- Couples a stepper motor to the soft PTFE plug of a valve, and passes a spring's push on to it.
- Datum: the valve's rear face; depths forward, minus is behind.
- Motor shaft: 5 mm, 4.5 over its flat; ends at -1.5. The valve pulls off it forwards.
- Plug's head: 8.8 mm across, from 3.3 to 7.6. Four flutes of 1.15 radius, centred 4.1 from the axis at 0, 80, 180 and 280°; lobes rounded to 1.1. The flute at 0° lines up with the flat. The plug must be free to follow its seat.
- Retainer round it: 8.3 mm hole behind -8.4, then an 11 mm bore to 5.5.
- Spring: 30 N, through a washer of 8.2 x 10.5 mm whose front lies at 0.1.
- An O-ring, 9 x 1, must keep leaked liquid from spring and motor.
- Torque 0.28 N·m at a stall. 1,000 a year.

Leaked reagent can reach this piece, so it is stainless 303, turned from bar and passivated.

The front is a 10.5 mm cup with a socket 4 mm deep, milled to the head's outline with 0.02 mm of room all round. Steel encloses the PTFE, so it cannot spread under torque, and the play lets the plug find its seat. The cup's rear shoulder takes the washer.

The O-ring's groove lies from 0.9 to 2.5 mm, behind the socket's floor, so it does not thin the cup's wall. It squeezes the ring by 15 % in the 11 mm bore.

The rear is 8 mm across and ends at -6, with a broached D socket 5 mm deep and walls of 1.5 mm. The shaft stops 0.5 mm short of its end, so the spring's force stays on the plug. The socket is blind; its 4.2 mm pilot hole runs 2.5 mm deeper to take the broach's chips.

The model, in CadQuery:

```python
"""Valve stem."""

from math import radians, tan
import cadquery as cq

LEAD_IN = 0.3
EDGE_BREAK = 0.2
DRILL_POINT = 140
SHAFT_D = 5
SHAFT_FLAT = 2
D_HOLE_PLAY = 0.04
PLUG_SPAN = (3.3, 16.8)
PLUG_HEAD_D = 8.8
DRIVE_L = 4
DRIVE_PLAY = 0.04
FLUTES, FLUTE_PITCH_R, FLUTE_R, LOBE_R = (0, 80, 180, 280), 4.1, 1.15, 1.1
STEM_D, STEM_CUP_D, STEM_CUP, STEM_END, STEM_SOCKET = 8, 10.5, (0.1, PLUG_SPAN[0] + DRIVE_L), -6, 5  # the plug can lift 0.5, to the shaft's end
STEM_PILOT_D, CHIP_ROOM = 4.2, 2.5  # the socket is blind, so the broach's chips gather below it
STEM_RING, STEM_SQUEEZE, STEM_GROOVE = (9, 1), 0.15, (0.9, 2.5)  # a greased O-ring on the cup keeps a seep from spring and motor
RETAINER_BORE = 11


def point_length(d, angle=DRILL_POINT):
    return d / 2 / tan(radians(angle / 2))


def d_hole(depth):
    """The hole that takes a motor's shaft (NEMA 17: 5 across, 4.5 over the flat), with the flat on +x."""
    flat = cq.Workplane("XY").box(SHAFT_D, 2 * SHAFT_D, depth, centered=(False, True, False))
    return (
        cq.Workplane("XY")
        .circle((SHAFT_D + D_HOLE_PLAY) / 2)
        .extrude(depth)
        .cut(flat.translate((SHAFT_FLAT + D_HOLE_PLAY / 2, 0, 0)))
    )


def fluted(grow=0.0):
    """The section of the plug's head, grown all round."""
    flutes = [
        cq.Location((0, 0, 0), (0, 0, 1), angle) * cq.Location((FLUTE_PITCH_R, 0, 0))
        for angle in FLUTES
    ]
    return (
        cq.Sketch()
        .circle(PLUG_HEAD_D / 2 + grow)
        .push(flutes)
        .circle(FLUTE_R - grow, mode="s")
        .reset()
        .vertices()
        .fillet(LOBE_R + grow)
        .reset()
    )


STEM_GROOVE_R = RETAINER_BORE / 2 - STEM_RING[1] * (1 - STEM_SQUEEZE)
SOCKET_MOUTH_D = SHAFT_D + D_HOLE_PLAY + 2 * LEAD_IN

shank = (
    cq.Workplane("XY", origin=(0, 0, STEM_END))
    .circle(STEM_D / 2)
    .extrude(STEM_CUP[0] - STEM_END)
    .faces("<Z")
    .edges()
    .chamfer(LEAD_IN)
)
cup = (
    cq.Workplane("XY", origin=(0, 0, STEM_CUP[0]))
    .circle(STEM_CUP_D / 2)
    .extrude(STEM_CUP[1] - STEM_CUP[0])
    .faces("<Z or >Z")
    .edges()
    .chamfer(EDGE_BREAK)
)
groove = (
    cq.Workplane("XY", origin=(0, 0, STEM_GROOVE[0]))
    .circle(RETAINER_BORE / 2)
    .circle(STEM_GROOVE_R)
    .extrude(STEM_GROOVE[1] - STEM_GROOVE[0])
)
stem = shank.union(cup).cut(groove)

# the plug's drive, with a lead-in round its mouth
drive = (
    cq.Workplane("XY", origin=(0, 0, PLUG_SPAN[0]))
    .placeSketch(fluted(DRIVE_PLAY / 2))
    .extrude(DRIVE_L)
)
stem = stem.cut(drive)
mouth = stem.faces(">Z").val().innerWires()[0]
stem = stem.newObject(mouth.Edges()).chamfer(LEAD_IN)

# the shaft's socket
pilot_depth = STEM_SOCKET + CHIP_ROOM
pilot = (
    cq.Workplane("XZ", origin=(0, 0, STEM_END))
    .polyline([
        (0, 0),
        (SOCKET_MOUTH_D / 2, 0),
        (STEM_PILOT_D / 2, (SOCKET_MOUTH_D - STEM_PILOT_D) / 2),
        (STEM_PILOT_D / 2, pilot_depth),
        (0, pilot_depth + point_length(STEM_PILOT_D)),
    ])
    .close()
    .revolve(360, (0, 0, 0), (0, 1, 0))
)
stem = stem.cut(pilot).cut(d_hole(STEM_SOCKET).translate((0, 0, STEM_END)))

result = stem
```
